Two cranks on one shaft drive the shoulder of a robot arm; this is the right-hand one.

- Shaft: 25.05 mm ground seat, with a keyway for an 8 × 7 × 20 key, 4 mm deep in the shaft. The key's middle is 45 mm from the robot's middle plane.
- An encoder on the shaft measures the arm's position, so crank and shaft must not shift against each other at all.
- Throw: 190 mm. There a bearing 12 × 28 × 8 lies against the crank's outer face, 55 mm from the middle plane. It is held by a pin with a 12 mm spigot, 2.7 mm long, and an M5 screw.
- Torque: 89 N m, either way, in an emergency stop.
- End stop: a polyurethane ring, 64 mm in diameter, 92 mm from the shaft's axis. The crank swings well over half a turn and meets this ring from both sides.
- Indoor air with oil mist. Yearly need: 300.

Any play at the key would be an error that the encoder can't see. The bore is therefore 25 mm, for 0.05 mm of interference on the shaft. The key and an M8 set screw in the hub's end back up the press fit.

If the key had to carry everything, 89 N m at 12.5 mm radius is 7.1 kN. On 12 × 3 mm of straight flank that is 198 N/mm², so I choose 7075. The hub is 20 mm long and centred on the key, while the arm is only 10 mm thick.

The outline follows from the stop. One edge is hollowed near 88 mm, where the ring meets it, so that the crank can swing further round. The other edge bulges out to meet the ring at the opposite end.

At the throw, a 12 mm seat takes the pin's spigot. A narrow land carries the bearing's inner ring, and a 0.5 mm relief clears the outer one. The crank is milled from plate on both faces, and the keyway is broached.

The part in FreeCAD (millimetres):

```python
"""Right crank. Z is the shaft's axis and points outward; Z = 0 is the key's middle, 45 mm from the robot's middle plane."""

import math
import FreeCAD as App
import Part
from FreeCAD import Vector

LEAD_IN = 0.5
KEYS = {25: (8, 7, 4), 14: (5, 5, 3), 10: (3, 3, 1.8)}  # DIN 6885 A, by shaft: width, height, depth in the shaft
LINK_BEARING = (12, 28, 8)  # 6001
SHAFT_D = 25
LINK_T = 10
PIN_SEAT = 3
PIN_HEAD = (17, 3)
PIN_RELIEF = (30, 0.5)
CRANK_L = 190
CRANK_HUB_R = 32


def polar(radius, angle, centre=(0, 0)):
    return Vector(centre[0] + radius * math.cos(math.radians(angle)), centre[1] + radius * math.sin(math.radians(angle)), 0)


def heading(a, b):
    return math.degrees(math.atan2(b[1] - a[1], b[0] - a[0]))


KEYWAY_TOP = {d: d / 2 + height - depth + 0.3 for d, (_, height, depth) in KEYS.items()}


def contour(*corners):
    """The face inside a taut band that runs anticlockwise round circles (x, y, radius)."""
    runs = []
    for (x0, y0, r0), (x1, y1, r1) in zip(corners, corners[1:] + corners[:1]):
        way = heading((x0, y0), (x1, y1)) + math.degrees(math.asin((r0 - r1) / math.hypot(x1 - x0, y1 - y0)))
        runs.append((polar(r0, way - 90, (x0, y0)), polar(r1, way - 90, (x1, y1)), way))
    edges = []
    for (x, y, r), (_, arrive, before), (leave, end, way) in zip(corners, runs[-1:] + runs, runs):
        bend = (way - before) % 360 if r > 0 else -((before - way) % 360)
        edges.append(Part.Arc(arrive, polar(r, before + bend / 2 - 90, (x, y)), leave).toShape())
        edges.append(Part.LineSegment(leave, end).toShape())
    return Part.Face(Part.Wire(edges))


def seat(mouth, way, diameter, depth):
    """A fitted hole with a lead-in."""
    bore = Part.makeCylinder(diameter / 2, depth, mouth, way)
    return bore.fuse(Part.makeCone(diameter / 2 + LEAD_IN, diameter / 2, LEAD_IN, mouth, way))


UP = Vector(0, 0, 1)
DOWN = Vector(0, 0, -1)

crank = contour((0, 0, CRANK_HUB_R), (84, -48, 24), (CRANK_L, 0, 18), (88, 14, -20)).extrude(Vector(0, 0, LINK_T))
crank = crank.makeChamfer(1, [e for e in crank.Edges if e.BoundBox.ZMin > LINK_T - 0.01])
crank = crank.fuse(Part.makeCylinder(CRANK_HUB_R, LINK_T, Vector(0, 0, -LINK_T))).removeSplitter()

# Keyed bore
crank = crank.cut(seat(Vector(0, 0, LINK_T), DOWN, SHAFT_D, 2 * LINK_T))
crank = crank.cut(seat(Vector(0, 0, -LINK_T), UP, SHAFT_D, LINK_T))  # this mouth goes first onto the shaft
key_width = KEYS[SHAFT_D][0]
crank = crank.cut(Part.makeBox(KEYWAY_TOP[SHAFT_D], key_width, 2 * LINK_T, Vector(0, -key_width / 2, -LINK_T)))

# The land takes a link bearing's inner ring, and the relief round it clears the outer one.
pin = Vector(CRANK_L, 0, LINK_T)
relief = Part.makeCylinder(PIN_RELIEF[0] / 2, PIN_RELIEF[1], pin, DOWN)
relief = relief.cut(Part.makeCylinder(PIN_HEAD[0] / 2, PIN_RELIEF[1], pin, DOWN))
crank = crank.cut(relief)
crank = crank.cut(Part.makeCylinder(5 / 2, LINK_T, pin, DOWN))
crank = crank.cut(seat(pin, DOWN, LINK_BEARING[0], PIN_SEAT))

crank = crank.cut(Part.makeCylinder(8 / 2, CRANK_HUB_R - 10, Vector(-CRANK_HUB_R, 0, 0), Vector(1, 0, 0)))

# A piece for the right side is the left one's mirror image.
result = crank.removeSplitter().mirror(Vector(0, 0, 0), Vector(0, 1, 0))
Part.show(result)
```
